Children fill a small water tank on the back of a toy tank with a dropper. The filler hole needs a stopper that they can open with their fingers and can't lose.

- Hole: 6 mm, through a flat ABS lid 1.5 mm thick.
- It must stay shut and tight when the toy rolls over, with 12 mm of water above it.
- From the hole's centre, a post of 4.3 mm stands on the lid at (−1.8, −12.4). Another piece covers the post 4.4 mm above the lid.
- A round collar, 22.2 mm across, stands on the lid with its centre at (−15, −4.8).
- Bodywork ahead of it rises 14.6 mm above the lid, so fingers reach in best from above.
- 100,000 a year.

The stopper has to seal in a thin moulded hole and survive many openings, so I make it of silicone in one pressed piece with its tether.

The stem is 6.5 mm across in the 6 mm hole, and hollow, so it gives way easily. Below the lid it swells to a 7 mm barb, which holds the plug when the toy lies on its back. An 8.8 mm head closes on the lid's top face and clears the collar.

With bodywork 14.6 mm high ahead of it, a flat head would be hard to grip. A tab of 7.6 x 2.4 mm therefore rises to 20 mm above the lid.

The tether is a strip 3 mm wide and 1 mm thick, ending in an eye with a 4.5 mm hole. The eye drops over the post before the covering piece goes on, and is then trapped without a fastener of its own.

The part in FreeCAD (millimetres):

```python
"""Fill plug. Its tab stands clear above the bodywork; its tether ends in an eye that drops over the lid's post."""

import math
import FreeCAD as App
import Part
from FreeCAD import Vector

DRAFT = 1.0
SMALL_BOSS = 4.2


def toward(point, distance, angle):
    return point[0] + distance * math.cos(math.radians(angle)), point[1] + distance * math.sin(math.radians(angle))


MIST_AT = (0, 135.5)
FILL_AT = (15, 140.3)
FILL_D = 6
COWL_SCREWS = [toward(MIST_AT, 15.2, a) for a in (-30, 150)]


def slope(degrees):
    return math.tan(math.radians(degrees))


def profile(*points):
    """The half section (r, z) of a round piece."""
    corners = [Vector(r, 0, z) for r, z in points]
    return Part.Face(Part.makePolygon(corners + corners[:1]))


TETHER_AT = Vector(COWL_SCREWS[0][0] - FILL_AT[0], COWL_SCREWS[0][1] - FILL_AT[1], 0)

r = FILL_D / 2
plug = profile((0, 1.4), (r + 1.2, 1.4), (r + 1.4, 0), (r + 0.25, 0), (r + 0.25, -1.6), (r + 0.5, -2.1), (r - 0.4, -3.6), (r - 1.3, -3.6), (r - 1.4, 0), (0, 0)).revolve(Vector(0, 0, 0), Vector(0, 0, 1), 360)

# The tab narrows along the wedge's y, which is then stood up along z
n = (20 - 1.4) * slope(DRAFT)
tab = Part.makeWedge(-3.8, 1.4, -1.2, -1.2 + n, -3.8 + n, 3.8, 20, 1.2, 1.2 - n, 3.8 - n)
tab.rotate(Vector(0, 0, 0), Vector(1, 0, 0), 90)

# The tether runs from inside the flange to the middle of the eye
start = r + 0.6
top = 1.5 - slope(DRAFT)
section = Part.Face(Part.makePolygon([
    Vector(start, -1.5, 0),
    Vector(start, 1.5, 0),
    Vector(start, top, 1),
    Vector(start, -top, 1),
    Vector(start, -1.5, 0),
]))
tether = section.extrude(Vector(TETHER_AT.Length - start, 0, 0))
tether.rotate(Vector(0, 0, 0), Vector(0, 0, 1), math.degrees(math.atan2(TETHER_AT.y, TETHER_AT.x)))

eye = Part.makeCone(7.2 / 2, 7.2 / 2 - slope(0.6), 1, TETHER_AT)
hole = Part.makeCylinder((SMALL_BOSS + 0.3) / 2, 3, TETHER_AT + Vector(0, 0, -1))

result = plug.multiFuse([tab, tether, eye]).cut(hole).removeSplitter()
Part.show(result)
```
